This part is the middle body of a four-pole DC motor. It carries the return flux and joins the two end shields.

Requirements, from the motor's axis:
- Shield joint faces 144 mm apart. Each shield has a 230 H7 register that reaches 3.8 mm over the part.
- Two 4 x 12 mm spring pins at each end, 88 mm above and below the axis, half their length in each piece.
- An O-ring on each joint face, on a 185 mm square with 42 mm corner radii.
- Eight magnets, 138 mm long, bonded inside on four flats. Their backs lie 82.35 mm out, from 10 to 65 mm either side of each flat's middle.
- 2.25 mWb passes along each side between neighbouring magnets.
- Four 8 mm tie bolts pass inside, on the diagonals of a 210 mm circle, and clamp with 20 kN in all.
- Room outside: 210 mm square. Output: 3,000 a year.

Flux sets the wall. With 12.5 mm, less a 0.4 mm hollow where the welds are dressed, 2.25 mWb over 12.1 x 144 mm gives 1.3 T, comfortable for S235. That makes the body 190 mm square.

Welded box section, sawn slightly over length, wastes far less steel than a solid block. Its inside is too rough for bonded magnets, so it is milled to 165 mm square, which leaves a 0.15 mm bond line. The inside corners have a 14 mm radius and clear the tie bolts by 1.9 mm.

Only the box's corners reach out to the shields' registers. They are turned to 229.96 mm over 4 mm at each end, with the part gripped by its milled inside, so that magnets and bearings share one axis. The pin holes are 7 mm deep, 1 mm more than the pins need. Both end faces are turned in the same grip, to 144 mm, as a sawn face is too rough for the O-rings; they stay flat.

The part in CadQuery (millimetres):

```python
"""Yoke. Z runs along the motor's axis, from the face of its mounting flange to the rear, and Y is up. Closes the magnets' flux. Welded from four press-braked corners, and milled all over inside, which takes the stock's tolerance and the beads."""

import math
import cadquery as cq

WIDTH = 190
HALF = WIDTH / 2
CORNER_R = 30
YOKE_FRONT, YOKE_REAR = 90, 234
REGISTER_D, REGISTER_LENGTH = 230, 4  # the shields grip the yoke's corners here
REGISTER_PLAY = 0.04
SEAM_R, SEAM_DEPTH = 10, 0.4  # the yoke's welds are dressed slightly hollow, along the middle of each flat
LEAD_IN = 0.5
DOWEL_D = 4
DOWEL_AT = 88
DOWEL_DEPTH = 7
YOKE_T = 12.5
YOKE_CORNER_R = 14


def tan(degrees):
    return math.tan(math.radians(degrees))


def at(z):
    return cq.Workplane("XY", origin=(0, 0, z))


def profile(points):
    """A half section through the axis, from (radius, z) points."""
    return cq.Workplane("XZ").polyline(points).close()


def roots(body):
    """The edges of the openings in the flat end faces."""
    return [edge for face in body.faces("<Z or >Z").vals() for wire in face.innerWires() for edge in wire.Edges()]


def drilled(diameter, start, depth):
    """A blind hole along Z with the drill's point; a negative depth goes toward -Z."""
    point = math.copysign(diameter / 2 / tan(70), depth)
    section = profile([(0, start), (diameter / 2, start), (diameter / 2, start + depth), (0, start + depth + point)])
    return section.revolve(360, (0, 0, 0), (0, 1, 0))


DOWELS = [(0, DOWEL_AT), (0, -DOWEL_AT)]
OUTSIDE = 135  # a radius beyond the yoke's corners

register, inside = REGISTER_D / 2 - REGISTER_PLAY / 2, WIDTH - 2 * YOKE_T
length = YOKE_REAR - YOKE_FRONT

opening = at(YOKE_FRONT).rect(inside, inside).extrude(length).edges("|Z").fillet(YOKE_CORNER_R)
seams = at(YOKE_FRONT).polarArray(HALF - SEAM_DEPTH + SEAM_R, 0, 360, 4).circle(SEAM_R).extrude(length)
yoke = (
    at(YOKE_FRONT)
    .rect(WIDTH, WIDTH)
    .extrude(length)
    .edges("|Z")
    .fillet(CORNER_R)
    .cut(opening)
    .cut(seams)
)
yoke = yoke.newObject(roots(yoke)).chamfer(LEAD_IN)

for face, way in ((YOKE_FRONT, 1), (YOKE_REAR, -1)):
    step = face + way * REGISTER_LENGTH
    ring = profile([(register - LEAD_IN, face), (OUTSIDE, face), (OUTSIDE, step), (register, step), (register, face + way * LEAD_IN)])
    yoke = yoke.cut(ring.revolve(360, (0, 0, 0), (0, 1, 0)))
    for x, y in DOWELS:
        yoke = yoke.cut(drilled(DOWEL_D, face, way * DOWEL_DEPTH).translate((x, y, 0)))

result = yoke
```
